- Closes the speed controller's case at the end of a drone's arm, and has the motor standing on it.
- Datum: the motor's axis on the case's rim, x outward along the arm.
- The rim to be covered runs from x -45 to 34 and y ±26. Inboard of -45 a separate cover begins.
- Four M4 motor screws come up through the case at x ±18, y ±25.5, in pillars 9 mm across.
- The motor's flat base, 88 mm across, lies on top. Its three leads come down through a 17 mm opening at x -30.
- A loose ring in the motor's bore, 22 mm inside and 23.8 mm outside, stands on the lid round the axis and keeps the motor's bearings up, so the lid must be flat and whole there. The motor's shaft ends 1 mm above the lid.
- Full thrust of 190 N and 7.4 N m of torque pass through this joint.
- Outdoors, in spray and dust.
- Quantity: 12,000 a year.

The lid is clamped between two metal faces, so it has to be flat and hard enough not to creep; a plastic one would let the motor screws go slack. Thrust itself adds only 190 / 4 = 48 N to each screw.

I use 2 mm sheet in 5052-H32, which resists corrosion and is anodised. A flat part with five holes, wanted 12,000 times a year, repays a piercing and blanking die; laser cutting would cost more per piece.

The outline follows the rim, 79 x 52 mm, and widens to 64 mm beside the motor screws to cover their pillars. Corners are rounded to 2 mm. The screw holes are 4.5 mm. The hole for the leads is 19 mm, 1 mm clear of the motor's opening all round, so its edge stands back from the wires.

The model, in CadQuery:

```python
"""Controller lid."""

import cadquery as cq

SIDES = (1, -1)
CLEAR = {3: 3.4, 3.5: 3.9, 4: 4.5, 5: 5.5}  # clearance holes by screw size
CLAMP_TO = 34
CASE_HALF = 26
MOTOR_SCREWS = [(18 * a, 25.5 * b) for a in SIDES for b in SIDES]
CASE_LID_T = 2
CASE_LID_FROM = -45
VENT_R, VENT_D = 30, 17


def case_lid_plan():
    half = [(CLAMP_TO, CASE_HALF), (29, CASE_HALF), (23, 32), (-23, 32), (-29, CASE_HALF), (CASE_LID_FROM, CASE_HALF)]
    return [*half, *((x, -y) for x, y in reversed(half))]


CASE_LID_HOLES = [*((p, CLEAR[4]) for p in MOTOR_SCREWS), ((-VENT_R, 0), VENT_D + 2)]
plan = case_lid_plan()
holes = CASE_LID_HOLES

lid = cq.Workplane("XY").polyline(plan).close().extrude(CASE_LID_T).edges("|Z").fillet(2)
for at, d in holes:
    lid = lid.faces(">Z").workplane(origin=(0, 0, 0)).pushPoints([at]).hole(d)

result = lid
```
